The filler neck of a 7 litre spray tank ends in a flat top, 46 mm across, with a 31 mm hole through its 3 mm HDPE wall. A part is needed there that makes this a proper filler opening.

Taking the neck's top as zero: it must carry a male M42 × 3 thread for a screw cap whose foam liner, reaching from 28 to 43 mm across, seals on your upper face. It must also hold a strainer basket, whose body is 27.4 mm across and 28 mm deep, with a rim 32 mm across and 1 mm thick, flush under the liner. The cap needs at least three turns of thread. The joint to the tank must stay tight for years against pesticides, with no seal to replace. We build 200 tanks a year.

A joint without a seal means welding, and HDPE welds soundly only to its own kind, so the collar is HDPE too. It is turned from bar, which suits 200 a year and makes a coarse thread cleanly. A round part can be spun against the neck to weld it.

The 3 mm flange matches the neck's 46 mm. A spigot of 30.8 mm enters the hole to centre it during the weld and ends flush with the inside.

Above the flange a groove, 38 mm across and 4.5 mm long, lets the threading tool run out. The thread then climbs from 7.5 to 20 mm, about four turns.

The bore is 28 mm, to pass the basket. A recess of 32.2 mm, 1 mm deep, takes its rim flush, so the liner presses on one level face and holds the strainer down as well.

The part in CadQuery (millimetres):

```python
"""Filler collar."""

import cadquery as cq

TANK_WALL = 3
NECK_D = 46
NECK_HOLE = 31
CAP_THREAD = 42
COLLAR_FLANGE, COLLAR_H, COLLAR_BORE, COLLAR_RELIEF = 3, 20, 28, (38, 4.5)
STRAINER_RIM = 32
STRAINER_RIM_T = 1


def revolved(profile):
    """A turned body from its half section (radius, z)."""
    return cq.Workplane("XZ").polyline(profile).close().revolve(360, (0, 0), (0, 1))


groove_r, groove_to, bore = COLLAR_RELIEF[0] / 2, COLLAR_FLANGE + COLLAR_RELIEF[1], COLLAR_BORE / 2

result = revolved([
    (bore, -TANK_WALL),
    (NECK_HOLE / 2 - 0.1, -TANK_WALL),
    (NECK_HOLE / 2 - 0.1, 0),
    (NECK_D / 2, 0),
    (NECK_D / 2, COLLAR_FLANGE),
    (groove_r, COLLAR_FLANGE),
    (groove_r, groove_to),
    (CAP_THREAD / 2, groove_to),
    (CAP_THREAD / 2, COLLAR_H - 1),
    (CAP_THREAD / 2 - 1, COLLAR_H),
    (STRAINER_RIM / 2 + 0.1, COLLAR_H),
    (STRAINER_RIM / 2 + 0.1, COLLAR_H - STRAINER_RIM_T),
    (bore, COLLAR_H - STRAINER_RIM_T),
])
```
